Two battery packs lie one above the other in a drone, and this piece keeps them from sliding backwards. Heights are from the top of the 3 mm tray below. The packs are 95 mm wide and fill 2 to 77 mm and 79 to 154 mm; each may push back with 120 N. The tray has two slots, 20.2 mm across and 6.2 mm fore and aft, centred 25 mm either side of the middle. A level stay in front, at 162.5 to 165.5 mm, ends in two tongues 20 mm wide, 20 mm either side of the middle. A 25 mm strap passes behind the piece at 127.5 to 152.5 mm and draws the upper pack against it. Keep it light; 150 a year.

The piece is a beam held at the tray and at the stay, with two packs leaning on it. I laser cut it from 6 mm plywood, which is light and bonds well to the tray, and seal it with varnish.

With each 120 N taken at mid-pack, the largest moment is about 5.5 N m. Two windows of 62 x 40 mm save weight and leave 33 mm of width. The stress there is 5,500 / (33 x 6² / 6) = 28 MPa. Birch plywood bears about 50 MPa along its face grain but only about 29 MPa across it, so the face grain must run upright. A 3 mm sheet would see 111 MPa, more than plywood bears.

The plate is as wide as the packs, 95 mm. Two tabs enter the tray, and two notches, open at the top, take the stay's tongues. The packs push the piece backwards off these tongues, so they must be glued in: about 115 N on 312 mm² of joint is 0.37 MPa, which wood glue bears easily. The upper window ends at 128.5 mm, so nearly all of the strap bears on solid wood. The top corners are rounded to 8 mm.

CAD program (build123d, mm):

```python
"""Battery stop. Behind both packs; the girth strap draws the upper one against it.

The sketch's y is the height, and the tray's top is at y = -137.
"""

from build123d import *

PLY = 3
DECK_PLY = 6
TAB = 20  # width of this piece's tabs and of the stay's tongues
TRAY_Z = -138.5
PACK = (236, 95, 75)
PAD_T = 2
STAY_Z = 27


def prism(sketch, low, high, plane=Plane.XY):
    """A sketch on that plane, drawn out from low to high along its normal."""
    with BuildPart() as body:
        extrude(plane.offset(low).location * sketch, amount=high - low, dir=plane.z_dir)
    return body.part


def plate(sketch, thickness):
    """A flat piece, about its middle plane."""
    return prism(sketch, -thickness / 2, thickness / 2)


def pair(y, *rest):
    return [(y, *rest), (-y, *rest)]


TRAY_TAB_Y = 25
STAY_TAB_Y = 20
PACK_Z = TRAY_Z + PLY / 2 + PAD_T
PACK_ZS = (PACK_Z, PACK_Z + PACK[2] + PAD_T)

foot = TRAY_Z + PLY / 2
with BuildSketch() as stop:
    with Locations((0, foot)):
        Rectangle(PACK[1], STAY_Z + PLY / 2 - foot, align=(Align.CENTER, Align.MIN))
    fillet(stop.vertices().group_by(Axis.Y)[-1], 8)
    with Locations(pair(TRAY_TAB_Y, TRAY_Z)):
        Rectangle(TAB, PLY)
    with Locations(pair(STAY_TAB_Y, STAY_Z)):
        Rectangle(TAB + 0.2, PLY + 0.2, mode=Mode.SUBTRACT)
    with Locations([(0, z + PACK[2] / 2 - 8) for z in PACK_ZS]):
        RectangleRounded(62, 40, 12, mode=Mode.SUBTRACT)

result = plate(stop.sketch, DECK_PLY)
```
